Design the plate that joins motor, barrel and belt cover. Datum: screw axis, top face; motor toward -y.

- Bearing block on top, 72 square. Four M8 screws on a 56.5 square enter from below and carry 2.45 kN each. A 64.9 mm round retainer hangs 8.8 mm down. A 3 mm dowel at (-18.5, 30.5) stands out 3.
- Belt: top edge 18 mm down, passing under two M8 heads. Screw pulley flange: 62 mm across, 15 down.
- Motor at (0, -94.5), 3.3 kg, sliding ±3 in y: face 80 square, pilot 70 x 3, M6 screws on a 90 circle into 10 mm square nuts. Its 37 mm pulley enters from above.
- Cover below, 94 x 200, y +47 to -153: M6 screws from above at (±41, 41), (±41, -147); 3 mm dowels at (±43, -53), 3 high.
- M4 points on the edges for tensioning jig, clips and earth lug.

Yearly need: 600.

Everything here is a pocket or hole at an exact place, so I mill it from 6061 plate, first the motor side with all through holes, then the belt side, then the M4 holes in three of the edges, and anodise it.

The thickness is 16 mm. Below the block, a 73 mm square pocket 8.5 deep sinks the M8 heads above the belt and leaves 7.5 mm for them to clamp. It also gives the pulley flange its last millimetre. A 65 mm hole centres the plate on the retainer.

The motor sits in a recess 2 mm deep. A slot 70.2 wide guides its pilot along the 6 mm of travel, and the screw holes are slots of the same travel. Pockets 10.3 wide below keep the square nuts from turning, with 7 mm of metal between nut and motor. The pulley passes a 52 mm window.

Corner notches 6.5 deep sink the cover screws. Five M4 holes in the edges take jig, clips and lug. Anodising insulates, so the lug's thread and a 10 mm circle of the face round it are masked and stay bare.

The part in build123d (millimetres):

```python
"""Mounting plate. The screw axis is x = y = 0; z = 0 is the underside, so the brief's datum, the top face, is at z = 16."""

import math
from build123d import *

plate_t = 16
edge = 0.5
CLEAR = {2: 2.4, 4: 4.5, 5: 5.5, 6: 6.6, 8: 9}
TAP_DRILL = {4: 3.3, 5: 4.2, 6: 5, 8: 6.8}
dowel_free = 3.1
dowel_room = 4
belt_pitch, belt_teeth, motor_teeth, screw_teeth = 5, 68, 24, 36
motor_pitch_r, screw_pitch_r = (teeth * belt_pitch / (2 * math.pi) for teeth in (motor_teeth, screw_teeth))
belt_run = (belt_teeth - (motor_teeth + screw_teeth) / 2) * belt_pitch / 2
centres = round(belt_run - (screw_pitch_r - motor_pitch_r) ** 2 / (2 * belt_run), 1)
housing_w, housing_l, housing_r = 94, 200, 6
housing_front = housing_l - housing_w / 2
housing_y = housing_w / 2 - housing_l / 2
cover_wall = 8
cover_screw = 6
cover_holes = [(sx * (housing_w / 2 - housing_r), housing_y + sy * (housing_l / 2 - housing_r)) for sy in (-1, 1) for sx in (-1, 1)]
cover_dowels = [(s * (housing_w - cover_wall) / 2, housing_y) for s in (-1, 1)]
notch_w, notch_h, notch_r = 13, 6.5, 6.5
recess_w, recess_l, recess_h, recess_r = 82, 87, 2, 4.5
tension = 3  # the motor slides so far each way
pilot_room, pilot_depth, pulley_window = 70.2, 3.5, 52
nut_pocket_w, nut_pocket_run, nut_pocket_h = 10.3, 15, 7  # hold the motor nuts against turning
bolt_pocket_w, bolt_pocket_r, bolt_pocket_h = 73, 8.5, 8.5  # sinks the barrel bolts above the belt
edge_screw, edge_tap, edge_drill, edge_sink, edge_span = 4, 6, 8.5, 5, 124  # for the tensioning jig, cable clips and a bonding lug
tie_square = 56.5
tie_screw = 8
tie_holes = [(sx * tie_square / 2, sy * tie_square / 2) for sx, sy in ((1, 1), (-1, 1), (-1, -1), (1, -1))]
tie_dowel = (18.5, 30.5)  # the block's other dowel, on its barrel side
plate_dowel = (-tie_dowel[0], tie_dowel[1])  # clocks the plate on the block
retainer_d = 65
motor_pcd, motor_screw = 90, 6
motor_holes = [(motor_pcd / 2 * math.cos(math.radians(a)), motor_pcd / 2 * math.sin(math.radians(a))) for a in (45, 135, 225, 315)]
edge_holes = [((0, -housing_front, plate_t / 2), (0, -1, 0))] + [((sx * housing_w / 2, housing_y + sy * edge_span / 2, plate_t / 2), (sx, 0, 0)) for sx in (-1, 1) for sy in (-1, 1)]


def faces_at(z, points, up=1):
    """A place for a hole at each point of the face at height z, which looks up (1) or down (-1)."""
    return Locations(*[Plane((x, y, z), z_dir=(0, 0, up)) for x, y in points])


def housing_outline():
    with BuildSketch() as outline:
        with Locations((0, housing_y)):
            RectangleRounded(housing_w, housing_l, housing_r)
    return outline.sketch


with BuildPart() as plate:
    extrude(housing_outline(), amount=plate_t)
    chamfer(plate.edges().filter_by(Plane.XY), edge)
    # Notches for the cover screws
    with BuildSketch(Plane.XY.offset(plate_t)):
        with Locations((0, housing_y)):
            with GridLocations(housing_w, housing_l, 2, 2):
                RectangleRounded(2 * notch_w, 2 * notch_w, notch_r)
    extrude(amount=-notch_h, mode=Mode.SUBTRACT)
    with faces_at(plate_t, cover_holes):
        Hole(CLEAR[cover_screw] / 2)
    # The motor's slideway
    top = Plane((0, -centres, plate_t))
    with BuildSketch(top):
        RectangleRounded(recess_w, recess_l, recess_r)
    extrude(amount=-recess_h, mode=Mode.SUBTRACT)
    with BuildSketch(top):
        SlotCenterToCenter(2 * tension, pilot_room, rotation=90)
    extrude(amount=-recess_h - pilot_depth, mode=Mode.SUBTRACT)
    with BuildSketch(top):
        SlotCenterToCenter(2 * tension, pulley_window, rotation=90)
        with Locations(*motor_holes):
            SlotCenterToCenter(2 * tension, CLEAR[motor_screw], rotation=90)
    extrude(amount=-plate_t, mode=Mode.SUBTRACT)
    with BuildSketch(Plane((0, -centres, 0))):
        with Locations(*motor_holes):
            SlotCenterToCenter(nut_pocket_run, nut_pocket_w, rotation=90)
    extrude(amount=nut_pocket_h, mode=Mode.SUBTRACT)
    # The barrel's seat
    with BuildSketch():
        RectangleRounded(bolt_pocket_w, bolt_pocket_w, bolt_pocket_r)
    extrude(amount=bolt_pocket_h, mode=Mode.SUBTRACT)
    with faces_at(plate_t, [(0, 0)]):
        CounterSinkHole(retainer_d / 2, retainer_d / 2 + edge, counter_sink_angle=90)
    with faces_at(plate_t, tie_holes):
        Hole(CLEAR[tie_screw] / 2)
    with faces_at(plate_t, [plate_dowel]):
        Hole(dowel_free / 2, dowel_room)
    with faces_at(0, cover_dowels, -1):
        Hole(dowel_free / 2, dowel_room)
    with Locations(*[Plane(at, z_dir=out) for at, out in edge_holes]):
        CounterSinkHole(edge_screw / 2, edge_sink / 2, edge_tap, 90)
        Hole(TAP_DRILL[edge_screw] / 2, edge_drill)

result = plate.part
```
